A hobby servo moves a light carriage by turning this half-roller on a plastic rail, whose 28° flank falls away from a ridge 6 mm below the axis and is 12.5 mm wide. Distances run along the axis from the ridge's plane. The servo's two-armed horn, 16 × 4.2 mm with a 6.9 mm hub, lies between 8.4 and 12.4 mm. A 4 mm steel sleeve comes in from the other side and ends at 5.6 mm, and one M2 screw on the axis clamps sleeve, roller and horn together. The roller's free half begins 0.1 mm beyond the plane. The rail presses back with about 3 N; the drive must give at least 1 N, yet slip before the servo's 60 N mm is reached. Speed is 500 degrees/s, in a dry cabinet, and five are needed a year.

Bare plastic on plastic, at a friction of about 0.3, would pull with only 0.9 N, so the cone wears a rubber O-ring. Even at friction 0.42, rubber gives 1.3 N. At 0.7 it slips at 2.1 N, or 22 N mm, well below the servo's 60.

The body is PETG, 12.3 mm long, opening from 6.05 to 12.3 mm in radius along the rail's flank. The ring's groove has a 19 mm bed, which stretches an 18 × 1.5 mm O-ring by about 5 %, and leaves it 0.3 mm proud.

I print the cone on its waist with the horn's pocket on top. The groove's upper wall is therefore a ramp at 50° to the axis, which needs no support. The pocket is 16.3 × 4.5 mm and 4 mm deep, so the horn lies flush and 1.35 mm of wall remains behind the groove. A reamed 4.05 mm seat, 5.5 mm deep, centres the sleeve, and a 2.3 mm hole passes the screw.

CAD program (CadQuery, mm):

```python
"""Drive cone. z runs toward the servo from the cone's waist, which lies 0.1 mm from the ridge's plane."""

from math import cos, radians, tan
import cadquery as cq

SCREW_CLEAR = 2.3
LEAD_IN = 0.3
HORN_PLAY = 0.15
HORN_H = 4
HORN_HUB = 6.9
HORN_L = 16
HORN_W = 4.2
RAIL_X = -71.4
FLANK = 28
RIM_LAND = 0.6
SLOPE = tan(radians(FLANK))
RIDGE_R = 6
CONE_L = 12.3
WAIST_GAP = 0.2
WAIST_R = RIDGE_R + WAIST_GAP / 2 * SLOPE
RIM_R = WAIST_R + (CONE_L - RIM_LAND) * SLOPE
ROLLER_BACK = RAIL_X - WAIST_GAP / 2 - CONE_L
JOURNAL_SEAT = 4.05
SLEEVE_L = 18
TYRE_R, TYRE_CORD, TYRE_PROUD, TYRE_PLAY, TYRE_RAMP = 10.25, 1.5, 0.3, 0.05, 50  # O-ring that gives the drive cone its grip
TYRE_Z = (TYRE_R + (TYRE_CORD / 2 - TYRE_PROUD) / cos(radians(FLANK)) - WAIST_R) / SLOPE


def turned(points):
    """A solid of revolution about z from (radius, z) points."""
    return cq.Workplane("XZ").polyline(points).close().revolve(360, (0, 0, 0), (0, 1, 0))


def bore(d, depth, lead):
    """A hole that enters at the origin along z, with a 45 degree lead-in at its mouth."""
    r = d / 2
    return turned([(0, 0), (r + lead, 0), (r, lead), (r, depth), (0, depth)])


def horn_pocket(length=HORN_L + 2 * HORN_PLAY):
    """Takes a two-armed micro servo horn."""
    floor = cq.Workplane("XY", origin=(0, 0, CONE_L - HORN_H))
    hub = floor.circle(HORN_HUB / 2 + HORN_PLAY).extrude(HORN_H)
    arms = floor.slot2D(length, HORN_W + 2 * HORN_PLAY).extrude(HORN_H)
    return hub.union(arms)


SLEEVE_SEAT = ROLLER_BACK + SLEEVE_L - RAIL_X - WAIST_GAP / 2

bed, low = TYRE_R - TYRE_CORD / 2, TYRE_Z - TYRE_CORD / 2 - TYRE_PLAY
foot = TYRE_Z + TYRE_CORD / 2 * tan(radians(TYRE_RAMP / 2)) + TYRE_PLAY

cone = turned([(0, 0), (WAIST_R, 0), (RIM_R, CONE_L - RIM_LAND), (RIM_R, CONE_L), (0, CONE_L)])

# the tyre's groove, with a ramp that prints without support
groove = turned([(bed, low), (RIM_R, low), (RIM_R, foot + (RIM_R - bed) / tan(radians(TYRE_RAMP))), (bed, foot)])
cone = cone.cut(groove).cut(horn_pocket())

pocket_mouth = cone.faces(">Z").val().innerWires()[0].Edges()
cone = cone.newObject(pocket_mouth).chamfer(LEAD_IN)

cone = cone.cut(bore(JOURNAL_SEAT, SLEEVE_SEAT, LEAD_IN))
cone = cone.cut(cq.Workplane("XY").circle(SCREW_CLEAR / 2).extrude(CONE_L))

result = cone
```
